- Covers a side-scan sonar in the flank of a round hull, 1,000 mm across, and lets its sound through.
- Datum: the opening's middle along the hull; angles from the keel.
- Opening: 1,232 mm long, from 47.5° up to the top cover's edge at 102.35°. Its lower corners have a 40 mm radius.
- Sonar behind it: 1,150 mm long, from 10 mm below the hull's axis to 90 mm above. It looks outward and down.
- One frame stands behind the middle, its rim at radius 495.24 mm, with M5 threads at 66° and 76°.
- Separate curved tongues, 60 mm wide, bridge the end seams and can slide behind the hull's skin.
- Fitted at 20 °C; sees water at 0 °C and sun-heated decks at 50 °C.
- Flooded behind. Twelve a year.

Sound decides the material. ABS is far closer to water in density and stiffness than aluminium, so less of the beam is reflected. It also bends warm, so a laser-cut sheet can be rolled to the hull's radius. The wall is 4.76 mm, which fills the space from the frame's rim to the hull's surface.

Length is the difficulty, because ABS grows by about 0.085 mm per metre and degree. The window is therefore fixed only at its middle, by two countersunk M5 screws, and its ends are free. From there each end moves 613 × 0.000085 × 20 = 1.0 mm in cold water and 1.6 mm in the sun. The window is 1,226 mm long, so a 3 mm seam at each end takes this.

Its lower corners have a 37 mm radius, which keeps the seam even round the opening's 40 mm.

CAD program (build123d, mm):

```python
"""Scan window. Screwed fast at its middle only; its ends move 1 mm in the cold and 1.6 mm in the sun, within their seams."""

import math
from build123d import *

HULL_R = 500
SKIN = 4.76
SEAM = 3
LONG_SEAM = 102
SIDE_SCREWS = (66, 76)
WINDOW_L = 1232
WINDOW_LOW = 47.5
METRIC = {3: (0.5, 3.4, 5.5, 2.5, 6.5), 4: (0.7, 4.5, 7, 3, 8), 5: (0.8, 5.5, 8.5, 4, 10), 6: (1, 6.6, 10, 5, 11), 8: (1.25, 9, 13, 6, 15), 10: (1.5, 11, 16, 8, 18), 12: (1.75, 13.5, 18, 10, 20), 16: (2, 17.5, 24, 14, 26)}
SUNK_HEAD = 2.24
CUT = Mode.SUBTRACT


def sin(angle):
    return math.sin(math.radians(angle))


def cos(angle):
    return math.cos(math.radians(angle))


def aim(at, out, across=None):
    return Location(Plane(at, x_dir=across, z_dir=out))


def way(angle):
    """Outward from the hull's axis."""
    return Vector(-sin(angle), 0, -cos(angle))


def on_hull(y, angle, r=HULL_R):
    return aim(way(angle) * r + Vector(0, y, 0), way(angle), (0, 1, 0))


def bore(places, outline):
    tool = Solid.revolve(Face(Wire.make_polygon([(r, 0, z) for r, z in outline])), 360, Axis.Z)
    if places:
        with Locations(*places):
            add(tool, mode=CUT)


def clear(places, size, depth, sunk=False, seat=0):
    """A screw's clearance hole: plain, countersunk, or counterbored to the depth of seat."""
    d, head = METRIC[size][1], SUNK_HEAD * size
    mouth = [(head / 2 + 1, 1), (d / 2, (d - head) / 2)] if sunk else [(METRIC[size][4] / 2, 1), (METRIC[size][4] / 2, -seat), (d / 2, -seat)] if seat else [(d / 2, 1)]
    bore(places, [(0, 1), *mouth, (d / 2, -depth - 1), (0, -depth - 1)])


def wedge(start, end, r=2 * HULL_R):
    """The corners of a sector of the hull's section."""
    return [(0, 0), *[(-r * sin(a), -r * cos(a)) for a in (start + (end - start) * k / 4 for k in range(5))]][::1 if start > end else -1]


def roll(front, back, start, end, outer=HULL_R, wall=SKIN):
    with BuildSketch(Plane.XZ.offset(-front)) as section:
        Circle(outer)
        Circle(outer - wall, mode=CUT)
        Polygon(*wedge(start, end), align=None, mode=Mode.INTERSECT)
    return extrude(section.sketch, front - back)


def opening(front, back, start, end, corner):
    """A window with sides square to the skin."""
    with BuildPart() as window:
        with BuildSketch(Plane.XZ.offset(-front)):
            Polygon(*[(-r * sin(a), -r * cos(a)) for r, a in ((400, end), (600, end), (600, start), (400, start))], align=None)
        extrude(amount=front - back)
        fillet([e for e in window.edges() if abs(e.length - 200) < 1e-3 and abs((e @ 0).Y - (e @ 1).Y) < 1e-3], corner)
    return window.part


def window_screws():
    return [on_hull(0, a) for a in SIDE_SCREWS]


half = WINDOW_L / 2 - SEAM
with BuildPart() as window:
    roll(-half - 10, half + 10, WINDOW_LOW - 2, LONG_SEAM)
    add(opening(-half, half, WINDOW_LOW + 0.35, LONG_SEAM + 10, 40 - SEAM), mode=Mode.INTERSECT)
    clear(window_screws(), 5, SKIN, sunk=True)

result = window.part
```
